The cap joins shaft, magnet ring and propeller of a small outrunner motor that reaches 68,400 rpm unloaded.

Datum: arm surface on the motor axis; mm.
- Shaft 1.5 across, to be held without play. A washer on the upper bearing ends at 7.1, and the cap rests on it.
- Steel ring, bore 16.1, outside 17.7, top edge at 7.9. It must stay tight and concentric.
- Twelve magnets inside the ring, each 25° wide, 6.7 to 8.03 from the axis, tops at 7.1. They need even spacing.
- Fixed coils rise to 7.5 between 3.7 and 5.7 from the axis, and need cooling air.
- Propeller hub 8.8 across, with two M2 screws 5 apart that enter by 2. It pulls with 2.7 N and takes up to 19 mN m.
- 8,000 a year.

At 68,400 rpm, running true matters most. So the bore is drilled and the seat for the ring turned in one chucking from 7075-T6 bar, and milling follows.

The bore is reamed to 1.48 mm, a 0.02 mm press on the shaft. The spigot is 16.14 mm, a 0.04 mm press in the ring. Both are held to about IT8, so neither fit can come out loose.

Round the shaft the cap is 2.3 mm thick, which takes nearly the full 2 mm of thread. Outside that it is relieved to 7.8 mm, 0.3 mm above the coils. Eight spokes, 0.8 mm wide, leave windows for cooling air.

Below the rim stand twelve small teeth, 0.6 mm high. They leave pockets of 25.5° for the 25° magnets, so the magnets space themselves and are keyed against turning.

CAD program (FreeCAD, mm):

```python
"""Bell cap."""

import FreeCAD as App
import Part
from FreeCAD import Vector
import math

M2 = 2
STATOR_Z = 3.9
STATOR_H = 3
TUBE_TOP = STATOR_Z + STATOR_H
LEAD_IN = 0.3
SHAFT_D = 1.5
SHAFT_CHAMFER = 0.15
WASHER_T = 0.2
POLES = 12
MAGNET_ARC = 25
BELL_D = 17.7
RING_BORE = 16.1
RING_Z = 3.4
RING_H = 4.5
CAP_Z, CAP_RIM, CAP_EDGE, SEAT_Z, SEAT_D = TUBE_TOP + WASHER_T, 8.3, 8.5, 9.4, 8.8
SPIGOT_D, CAP_BORE = RING_BORE + 0.04, SHAFT_D - 0.02  # press fits, from one chucking; the finished bell is balanced with a dab of putty
COMB_H, POCKET_ARC = 0.6, MAGNET_ARC + 0.5  # teeth under the cap's rim space the magnets and key them
COIL_ROOM_D, COIL_ROOM_Z = 6.6, 7.8  # the cap is relieved over the coils
SPOKES, SPOKE_W, SPOKE_SPREAD, WINDOW_FROM, WINDOW_TO, WINDOW_R = 8, 0.8, 19, 4.5, 7.2, 0.8
PROP_SCREWS = 5
Z_AXIS = Vector(0, 0, 1)


def profile(corners):
    """A face through corners."""
    return Part.Face(Part.makePolygon(corners + corners[:1]))


def bell_windows():
    """The sectors between the spokes, alternately narrow and wide, as (from, to) in degrees."""
    spokes = sorted(quarter + way * SPOKE_SPREAD for quarter in range(0, 360, 720 // SPOKES) for way in (1, -1))
    return list(zip(spokes, spokes[1:] + [spokes[0] + 360]))


def bell_sector(start, end, outer, bottom, top):
    """The room between two spokes, with rounded corners."""
    height, base = top - bottom, Vector(0, 0, bottom)
    sector = Part.makeCylinder(outer, height, base, Z_AXIS, end - start)
    sector = sector.cut(Part.makeCylinder(WINDOW_FROM, height, base))
    spoke = Part.makeBox(2 * outer, SPOKE_W, height, Vector(0, -SPOKE_W / 2, bottom))
    for angle in (0, end - start):
        sector = sector.cut(spoke.rotated(Vector(0, 0, 0), Z_AXIS, angle))
    uprights = [e for e in sector.Edges if e.BoundBox.ZLength > height / 2]
    return sector.makeFillet(WINDOW_R, uprights).rotated(Vector(0, 0, 0), Z_AXIS, start)


def magnet_pocket(k):
    """The room between two teeth of the comb, seen from below."""
    middle = k * 360 / POLES + MAGNET_ARC / 2
    flanks = [math.radians(middle + side * POCKET_ARC / 2) for side in (-1, 1)]
    corners = [Vector(r * math.cos(a), r * math.sin(a), CAP_Z - COMB_H)
               for r, pair in ((WINDOW_TO - 1, flanks), (BELL_D / 2 + 1, flanks[::-1])) for a in pair]
    return profile(corners).extrude(Vector(0, 0, COMB_H))


ring_top, bore, spigot, relief, comb = RING_Z + RING_H, CAP_BORE / 2, SPIGOT_D / 2, COIL_ROOM_D / 2, CAP_Z - COMB_H
section = [(bore, CAP_Z + SHAFT_CHAMFER), (bore + SHAFT_CHAMFER, CAP_Z), (relief, CAP_Z), (relief, COIL_ROOM_Z), (WINDOW_TO, COIL_ROOM_Z), (WINDOW_TO, comb),
           (spigot - LEAD_IN, comb), (spigot, comb + LEAD_IN), (spigot, ring_top), (BELL_D / 2, ring_top), (BELL_D / 2, CAP_EDGE), (SEAT_D / 2, SEAT_Z), (bore, SEAT_Z)]
cap = profile([Vector(r, 0, z) for r, z in section]).revolve(Vector(0, 0, 0), Z_AXIS, 360)
for k in range(POLES):
    cap = cap.cut(magnet_pocket(k))
for start, end in bell_windows():
    cap = cap.cut(bell_sector(start, end, WINDOW_TO, CAP_Z, SEAT_Z))
    cap = cap.cut(bell_sector(start, end, BELL_D / 2 + 1, CAP_RIM, SEAT_Z))
for y in (PROP_SCREWS / 2, -PROP_SCREWS / 2):
    cap = cap.cut(Part.makeCylinder(M2 / 2, SEAT_Z - CAP_Z, Vector(0, y, CAP_Z)))

result = cap.removeSplitter()
Part.show(result)
```
